- Running face for a motor's shaft seal, outdoors, with rain and grit.
- Slips over a 19.97 mm shaft. Datum: the face of the 6204 bearing's inner ring, which it rests on. That ring is about 28.6 mm across.
- At 12 mm from the datum a wheel hub presses on it. One M8 screw clamps hub, sleeve and bearing ring together.
- Seal: for a 30 mm shaft, with its main lip 5 mm and its dust lip 9.5 mm from the datum.
- The seal is already in place when the sleeve is pushed in, datum end first.
- Speed up to 1,780 rpm.
- 200 a year.

Grit under a lip at π × 0.030 × 1,780 / 60 = 2.8 m/s would soon groove a soft surface. A separate sleeve keeps that wear off the motor shaft and can be replaced.

I turn it from 420 stainless, which hardens and also stands rain. It is hardened to at least 55 HRC, as is usual where grit reaches the lip; 45 would do only for clean running. That takes the 420 with about 0.46% carbon (1.4034), tempered at about 150 °C. Then it is ground. The running face is plunge-ground, so no spiral marks pump water past the lip.

The leading end tapers from 27 to 30 mm over 3.5 mm and opens the lips gently on the way in. The main lip then runs 1.5 mm beyond the taper, on the full diameter. The 27 mm nose also stays on the bearing's inner ring.

The ends are ground along with the bore, because the clamped stack decides how true the wheel runs. The 20 mm bore leaves 0.03 mm on the shaft.

CAD program (build123d, mm):

```python
"""Seal sleeve."""

from functools import cache
from build123d import *

FRONT_BEARING = (20, 47, 14)
SEAL_D, SEAL_NOSE, SEAL_LEAD_IN, SEAL_SLEEVE_L = 30, 27, 3.5, 12  # running face of a shaft seal to DIN 3760


def contour(start, *lands, edge=0.5, inside=False):
    """Radius and z along a turned face. A land is a diameter, its end, and the chamfers at its two ends if they aren't edge."""
    points, way = [], -1 if inside else 1
    for k, (d, end, *edges) in enumerate(lands):
        low, high = edges or (edge, edge)
        low *= k == 0 or way * (d - lands[k - 1][0]) > 2 * low
        high *= k == len(lands) - 1 or way * (d - lands[k + 1][0]) > 2 * high
        points += [(d / 2 - way * low, start), (d / 2, start + low)] if low else [(d / 2, start)]
        points += [(d / 2, end - high), (d / 2 - way * high, end)] if high else [(d / 2, end)]
        start = end
    return points


def half_section(outside, inside=None):
    """The sketch that a turned piece is revolved from."""
    with BuildSketch(Plane.XZ) as section:
        Polygon(*outside, *(inside or [(0, outside[0][1]), (0, outside[-1][1])])[::-1], align=None)
    return section.sketch


def seal_sleeve_section(stock=0):
    """Outside and bore, with so much left for grinding."""
    low, high, r = -stock, SEAL_SLEEVE_L + stock, SEAL_D / 2 + stock
    edge, bore_edge = 0.3 + 2 * stock, 0.5 + 2 * stock
    return ([(SEAL_NOSE / 2, low), (r, SEAL_LEAD_IN + 2 * stock), (r, high - edge), (r - edge, high)],
            contour(low, (FRONT_BEARING[0] - 2 * stock, high), edge=bore_edge, inside=True))


@cache
def make_seal_sleeve():
    """The seal's hard running face; the hub screw clamps the hub through it to the bearing's inner ring."""
    with BuildPart() as sleeve:
        revolve(half_section(*seal_sleeve_section()), Axis.Z)
    return sleeve.part


result = make_seal_sleeve()
```
